This is the right-hand bottom member of a lift-off hood, and it rests on a cabinet frame whose top is 30 mm wide.

Measure along the cabinet's right side, which is 309.3 mm long in plan; the datum is the middle of its outer edge. At the front, x = −154.7, it joins the hood's front member with 107.5° inside the corner. At the rear, x = 154.7, stands a fixed wall that makes 72.5° with the side. The hood must tilt and slip a little as it is lifted, so the member must not rub on that wall.

A sheet skirt covers the outside and is held by M5 screws at x = −125, 0 and 125, 15 mm above the cabinet. The whole hood weighs about 3.2 kg. It stands in damp air. Twenty a year are needed.

The hood needs a foot to rest on and an upright face for the skirt, and a 30 × 30 × 3 angle in 6063-T6 gives both. The load is only the hood's 31 N, so the section is chosen to match the cabinet's top and to weld without warping.

The front end is mitred at 36.25°, half the turn of the corner.

The rear end must stay clear of the wall. I make the bar 307.3 mm long, 2 mm short of the corner. A cut of 17.5° would run parallel to the wall. I cut it at 19.5°, so the gap grows from about 2 mm outside to 3 mm inside.

Three 5.5 mm holes in the upright leg take the skirt's M5 screws. They sit at half the leg's height, which leaves room for a nut above the lying leg.

The model, in build123d:

```python
"""Right rim. x runs rearward, y inward and z up from the cabinet's top.
The origin is the middle of the bar's own outer edge, 1 mm ahead of the middle of the cabinet's side."""

import math
from build123d import *

ANGLE, ANGLE_WALL = 30, 3
M5_CLEAR = 5.5
CABINET_DEPTH = 295
SLANT = 17.5
SLANT_LENGTH = CABINET_DEPTH / math.cos(math.radians(SLANT))
NOSE_MITRE = (90 - SLANT) / 2
REAR_MITRE = SLANT + 2
CABINET_TOP = 708
RIM_SCREW_Z = CABINET_TOP + 15
SKIRT_SCREWS = (-125, 0, 125)
RIM_GAP = 2
Y = Vector(0, 1, 0)


def facing(origin, z_dir, x_dir=None):
    return Plane(origin=origin, x_dir=x_dir, z_dir=z_dir).location


def mitred(length, mitres, width):
    """Plan of a bar: full length on its outer edge, y = 0."""
    start, end = (width * math.tan(math.radians(m)) for m in mitres)
    with BuildSketch() as plan:
        Polygon((-length / 2, 0), (length / 2, 0), (length / 2 - end, width), (start - length / 2, width), align=None)
    return plan.sketch


def angle_bar(length, mitres, flat=(), upright=()):
    """Along x, legs toward +y and +z. Holes: flat (x, y, d) in the lying leg, upright (x, z, d) in the standing one."""
    with BuildPart() as bar:
        with BuildSketch(Plane.YZ):
            Rectangle(ANGLE, ANGLE_WALL, align=Align.MIN)
            Rectangle(ANGLE_WALL, ANGLE, align=Align.MIN)
        extrude(amount=length / 2, both=True)
        extrude(mitred(length, mitres, ANGLE), amount=ANGLE, mode=Mode.INTERSECT)
        for x, y, d in flat:
            with Locations((x, y, 0)):
                Hole(d / 2, ANGLE_WALL)
        for x, z, d in upright:
            with Locations(facing((x, 0, z), -Y)):
                Hole(d / 2, ANGLE_WALL)
    return bar.part


mitres = (NOSE_MITRE, REAR_MITRE)
hand = 1

holes = [(x + hand * RIM_GAP / 2, RIM_SCREW_Z - CABINET_TOP, M5_CLEAR) for x in SKIRT_SCREWS]

result = angle_bar(SLANT_LENGTH - RIM_GAP, mitres, upright=holes)
```
